A walking toy's leg rocks ±9° on a 2.9 mm hip rod and must spring back after 10 N sideways at the sole, 77.5 mm below the rod. With the rod's axis and the robot's middle as datum, it runs between a motor plate at 12.0 mm, which is 29 mm wide from 0.7 mm above the rod to its lower edge 3.8 mm below it, and a retaining ring at 28.7 mm, and carries a 0.8 mm steel drive lever at 15.0 to 15.8 mm, which has a 5.25 mm hole at the hip and 2.6 mm holes 15 and 26 mm below; 71 mm below the hip a 2.5 mm ankle pin joins it to a foot between flanges 11.2 mm apart, centred at 17.6 mm. A link 5.6 mm wide swings parallel to it 11.5 mm in front, at 12.1 to 12.9 mm, the boot with its 22.4 x 38.2 mm opening slides down over the finished leg, and left and right together make 400,000 a year.

The leg is both the visible limb and the part that carries the load. ABS, moulded with 1.3 mm walls, bends and recovers.

The sideways push puts 775 N mm on the hip. A hub 16.5 mm long turns that into 47 N at each end. Two 1.1 mm ribs run from this hub to the 11 mm ankle hub and spread to 12 mm over their outer faces. The shell is open toward the robot's middle, so the lever's lower half and the link lie inside it.

The hub's inner end is a 5.2 mm spigot that centres the lever. Two pegs go through the lever's other holes and are heat-staked. The hip lies 3 mm above the leg's top, so an ear rises round it. The hub's outer end stands 11.0 mm from the leg's middle and just passes the boot's opening.

Both bores are drafted from each end, with narrow straight lands that guide rod and pin. Front and back are alike, so one mould serves both legs.

The model, in build123d:

```python
"""Leg cover. The hip rod's axis is the Z axis and the leg hangs along -Y. z = 0 is the leg's middle, 17.6 mm from the robot's; +z points outward, and the shell is open toward -z."""

from functools import cache
from math import radians, tan
from build123d import *

LIMB_WALL = 1.3
DRAFT = 1
RIB_DRAFT = 0.5
RIB_T = 1.1  # at its tip
SEAT_PLAY = 0.1  # between the spigot's end and the motor plate
LEAD_IN = 0.3
SOFTEN = 0.6  # radius on the front and back edges of the outer face and its bands
HIP_Z = 79
ANKLE_Z = 8
PEG_D, PEG_HEAD_D, PEG_HEAD_H = 2.5, 4, 0.8  # heat-staked
BAND_W, BAND_H = 4.5, 0.7
LEG_X, LEG_W, LEG_D = 17.6, 20.6, 33
LEG_Z0, LEG_Z1 = 16, 76
KNEE_BANDS_Z = (41.3, 50.5)
LEG_PEGS_Z, LEG_POST_D, LEG_HUB_D, LEG_EAR_D = (53, 64), 3.4, 6.2, 8.4
LEG_RIBS_W, LEG_RIBS_FLARE = 12, 13  # across the two ribs that run from hub to hub, and the length in which they spread
HIP_HUB_X, HIP_SPIGOT_D, ANKLE_HUB_L = 28.6, 5.2, 11  # the hip hub's outer end passes through the boot
LEG_L = HIP_Z - ANKLE_Z
FRAME_W = 24
PIVOT_PLAY = 0.1
ROD_D = 2.9
LEVER_X = 15
LEVER_T = 0.8
ANKLE_PIN_D = 2.5
LOW = (Align.CENTER, Align.CENTER, Align.MIN)


def slope(depth, draft=DRAFT):
    """What a drafted face moves in over that depth."""
    return depth * tan(radians(draft))


def post(d, z0, z1, draft=RIB_DRAFT):
    """A round post or core pin: d across at z0, widening toward z1."""
    radii = (d / 2, d / 2 + slope(abs(z1 - z0), draft))
    with BuildPart() as part, Locations((0, 0, min(z0, z1))):
        Cone(*(radii if z1 > z0 else radii[::-1]), abs(z1 - z0), align=LOW)
    return part.part


def blade(w, h, z0, z1, draft=RIB_DRAFT):
    """A rib or core blade: w x h at z0, widening toward z1."""
    grow = 2 * slope(abs(z1 - z0), draft)
    with BuildPart() as part:
        with BuildSketch(Plane.XY.offset(z0)):
            Rectangle(w, h)
        with BuildSketch(Plane.XY.offset(z1)):
            Rectangle(w + grow, h + grow)
        loft(ruled=True)
    return part.part


def turned(*points):
    """A solid of revolution about Z from (diameter, z) corners."""
    with BuildPart() as part:
        with BuildSketch(Plane.XZ):
            with BuildLine():
                Polyline([(d / 2, z) for d, z in points], close=True)
            make_face()
        revolve(axis=Axis.Z)
    return part.part


def bearing_bore(shaft, z0, z1):
    """The core of a long moulded bearing. It is drafted toward both ends, but four narrow lands run straight and guide the shaft."""
    d = shaft + PIVOT_PLAY
    mouth = d + 2 * slope((z1 - z0) / 2, RIB_DRAFT)
    with BuildPart() as part:
        add(turned((0, z0), (mouth, z0), (d - 0.01, (z0 + z1) / 2), (mouth, z1), (0, z1)))
        with Locations((0, 0, z0)):
            Box(d, d, z1 - z0, align=LOW, mode=Mode.INTERSECT)
    return part.part


def peg(d, grip, head_d, head_h, staked):
    """A peg that hangs from z = 0 through grip; its end is spread to a head, or still straight with the same volume."""
    if staked:
        return turned((0, 0), (d, 0), (d, -grip), (head_d, -grip), (head_d, -grip - head_h), (0, -grip - head_h))
    end = -grip - head_h * (head_d / d) ** 2
    return turned((0, 0), (d, 0), (d, end), (0, end))


LEG_ROOF, LEVER_SEAT = LEG_W / 2 - LIMB_WALL, LEVER_X + LEVER_T - LEG_X


@cache
def leg_body():
    y0, y1 = LEG_Z0 - HIP_Z, LEG_Z1 - HIP_Z
    with BuildPart() as part:
        with BuildSketch(Plane.XY.offset(-LEG_W / 2)), Locations((0, (y0 + y1) / 2)):
            Rectangle(LEG_D, y1 - y0)
        extrude(amount=LEG_W, taper=DRAFT)
        fillet(part.faces().sort_by(Axis.Z)[-1].edges().filter_by(Axis.Y), SOFTEN)
        for z in KNEE_BANDS_Z:
            with BuildSketch(Plane.XY.offset(-LEG_W / 2)), Locations((0, z - HIP_Z)):
                Rectangle(LEG_D + 2 * BAND_H, BAND_W + slope(LEG_W))
            extrude(amount=LEG_W + BAND_H, taper=DRAFT)
        fillet([e for e in part.edges().group_by(Axis.Z)[-1] if abs(e.center().X) > 1], SOFTEN)
    return part.part


def leg_room(inset=0):
    """All that lies under the leg's roof, and under the slope that leads from it down to the ankle hub; inset, under the slope's wall."""
    top, tail = ANKLE_HUB_L / 2 - inset, LEG_HUB_D / 2 - LEG_L
    with BuildPart() as part:
        with BuildSketch(Plane.YZ):
            Polygon((0, -LEG_W / 2), (0, LEG_ROOF), (LEG_Z0 - HIP_Z + 2 * inset, LEG_ROOF), (tail, top), (-HIP_Z, top), (-HIP_Z, -LEG_W / 2), align=None)
        extrude(amount=LEG_RIBS_W, both=True)
    return part.part


def leg_spine(inset=0):
    """The outside of the leg's two ribs; inset by a rib, the room between them."""
    with BuildPart() as part:
        for z in (LEVER_SEAT, LEG_ROOF):
            grow = slope(z - LEVER_SEAT, RIB_DRAFT) * (-1 if inset else 1) - inset
            end, middle = LEG_HUB_D / 2 - 0.2 + grow, LEG_RIBS_W / 2 + grow
            side = [(end, 0), (middle, -LEG_RIBS_FLARE), (middle, LEG_RIBS_FLARE - LEG_L), (end, -LEG_L)]
            with BuildSketch(Plane.XY.offset(z)):
                Polygon(*[(-x, y) for x, y in side], *side[::-1], align=None)
        loft(ruled=True)
        add(leg_room(inset), mode=Mode.INTERSECT)
    return part.part


def leg_ribs():
    """Two ribs from hub to hub, tied across under the lever's pegs and roofed down to the ankle."""
    with BuildPart() as part:
        add(leg_spine())
        add(leg_spine(RIB_T), mode=Mode.SUBTRACT)
        with Locations([(0, z - HIP_Z) for z in LEG_PEGS_Z]):
            add(blade(LEG_RIBS_W - RIB_T, RIB_T, LEVER_SEAT, LEG_ROOF))
            add(post(LEG_POST_D, LEVER_SEAT, LEG_ROOF, DRAFT))
    return part.part


staked = True

spigot, hub = FRAME_W / 2 + SEAT_PLAY - LEG_X, HIP_HUB_X - LEG_X
with BuildPart() as part:
    add(leg_body())
    with BuildSketch(Plane.XY.offset(-LEG_W / 2)):
        Rectangle(LEG_D - 2 * LIMB_WALL, 2 * HIP_Z)
    extrude(amount=LEG_W - LIMB_WALL, taper=DRAFT, mode=Mode.SUBTRACT)
    with BuildSketch(Plane.XY.offset(LEG_ROOF)):  # ear round the hip rod
        Circle(LEG_EAR_D / 2)
        Rectangle(LEG_EAR_D, LEG_EAR_D / 2 + 1, align=(Align.CENTER, Align.MAX))
    extrude(amount=LIMB_WALL, taper=DRAFT)
    add(leg_ribs())
    for end in (LEVER_SEAT, hub):  # hip hub; its spigot carries the lever and bears on the motor plate
        add(post(LEG_HUB_D, end, LEG_ROOF + LIMB_WALL / 2, DRAFT))
    add(turned((0, spigot), (HIP_SPIGOT_D - LEAD_IN / 2, spigot), (HIP_SPIGOT_D, LEVER_SEAT - LEVER_T), (HIP_SPIGOT_D, LEVER_SEAT), (0, LEVER_SEAT)))
    add(bearing_bore(ROD_D, spigot, hub), mode=Mode.SUBTRACT)
    with Locations((0, -LEG_L)):  # ankle hub
        add(post(LEG_HUB_D, -ANKLE_HUB_L / 2, ANKLE_HUB_L / 2, DRAFT))
        add(bearing_bore(ANKLE_PIN_D, -ANKLE_HUB_L / 2, ANKLE_HUB_L / 2), mode=Mode.SUBTRACT)
    with Locations([(0, z - HIP_Z, LEVER_SEAT) for z in LEG_PEGS_Z]):
        add(peg(PEG_D, LEVER_T, PEG_HEAD_D, PEG_HEAD_H, staked))

result = part.part
```
